We need the screw that raises a piano stool's seat, 3,000 a year. Measure down from the underside of the seat's hub.

- Hub: 24 H7 bore, 25 long, 1 mm chamfer at its mouth. It must not slip at 17.5 N m.
- Nut: 70 long, right-handed trapezoidal thread, 5 mm pitch, 30 degree thread angle, core 19, roots 24, groove floors 1.9 wide. The top 17 mm is a plain 24 mm guide, then a 5 mm chamber. Its mouth has a 1 mm chamfer.
- Travel is 100. At the bottom the hub stops 3 above the nut.
- At 173 down sits a 6 mm thick stop washer with a 17.3 mm hole, 13.3 across two flats. A 4 mm clamp washer and an M8 x 20 screw hold it. The nut's drag must not turn that screw.

A player puts 1,000 N up to 150 mm off centre. It is greased and used indoors.

Bending rules here: 150 N m on the 18.5 mm thread root (622 mm³) is 241 N/mm². Bright-drawn C45, yielding at 410 or more, leaves 1.7.

It is turned from 28 mm bar, whose full width makes the 3 mm collar. The collar carries the hub and is the lower stop. Fillets of 0.8 mm above and below it fit inside the neighbours' chamfers.

The spigot is 24.05 mm to js7, so it is 0.02 to 0.06 tight in any H7 hub. Its end tapers to lead it in.

Crests are 23.9 mm, so the screw centres in the nut's guide and thread roots. The thread is 160 mm long and runs out below 10 mm of plain shank, without a relief groove to weaken it.

The lower end is 17 mm across with two flats at 13, which take the washer's drag. It is 5.5 mm long, shorter than the washer is thick, so the screw clamps the washer. The M8 hole is tapped 22 deep.

The part in CadQuery (millimetres):

```python
"""Spindle. The shoulder under the seat plate's hub is z = 0."""

from math import radians, tan
import cadquery as cq

thread_d, pitch, thread_angle, root_gap, crest_play = 24, 5, 30, 0.25, 0.1
spindle_tip = 1.75
crest_d = thread_d - crest_play
root_d = thread_d - pitch - 2 * root_gap
stroke = 100  # from 455 to 555 at the cushion's crown
nut_len = 70
edge_break = 0.5
collar_d, collar_h, collar_fillet = 28, 3, 0.8  # lower stop
shank_len = 10  # plain under the collar
spindle_len = collar_h + nut_len + stroke  # from the hub to the stop washer
thread_len = spindle_len - collar_h - shank_len  # no relief: the last turn runs out, and is drawn at full depth
hub_bore, press_fit, spigot_len, spigot_lead = 24, 0.05, 25, 1.5
tap_d, tap_depth, core_d, core_depth, centre_d = 8, 22, 6.8, 27, 10  # M8 for the thread-locked stop screw
stop_washer_t = 6
key_d = 17
key_flats = 13
key_len = stop_washer_t - 0.5


def thread_groove(floor_d, mouth_d, tip):
    """One turn of the trapezoidal groove, starting on +X at z = 0."""
    mouth_w = tip + abs(mouth_d - floor_d) * tan(radians(thread_angle / 2))
    helix = cq.Wire.makeHelix(pitch, pitch, floor_d / 2)
    return (
        cq.Workplane("XZ")
        .polyline([(floor_d / 2, -tip / 2), (mouth_d / 2, -mouth_w / 2), (mouth_d / 2, mouth_w / 2), (floor_d / 2, tip / 2)])
        .close()
        .sweep(helix, isFrenet=True)
    )


spigot_r, lead_in = (hub_bore + press_fit) / 2, (crest_d - root_d) / 2 + root_gap
groove = thread_groove(root_d, thread_d + 1, spindle_tip)

key_section = cq.Sketch().circle(key_d / 2).rect(2 * key_d, key_flats, mode="i")
key = cq.Workplane("XY", origin=(0, 0, -spindle_len)).placeSketch(key_section).extrude(-key_len)

spindle = (
    cq.Workplane("XZ")
    .moveTo(0, spigot_len)
    .lineTo(spigot_r - edge_break, spigot_len)
    .lineTo(spigot_r, spigot_len - spigot_lead)
    .lineTo(spigot_r, collar_fillet)
    .tangentArcPoint((collar_fillet, -collar_fillet))
    .lineTo(collar_d / 2, 0)
    .lineTo(collar_d / 2, -collar_h)
    .lineTo(crest_d / 2 + collar_fillet, -collar_h)
    .tangentArcPoint((-collar_fillet, -collar_fillet))
    .lineTo(crest_d / 2, lead_in - spindle_len)
    .lineTo(crest_d / 2 - lead_in, -spindle_len)
    .lineTo(0, -spindle_len)
    .close()
    .revolve(360, (0, 0, 0), (0, 1, 0))
    .union(key)
    .faces("<Z").workplane(origin=(0, 0, 0))
    .cskHole(tap_d, centre_d, 60, tap_depth)
    .faces("<Z").workplane(origin=(0, 0, 0))
    .hole(core_d, core_depth)
)
for turn in range(-1, thread_len // pitch):
    spindle = spindle.cut(groove.translate((0, 0, turn * pitch - spindle_len)))

result = spindle
```
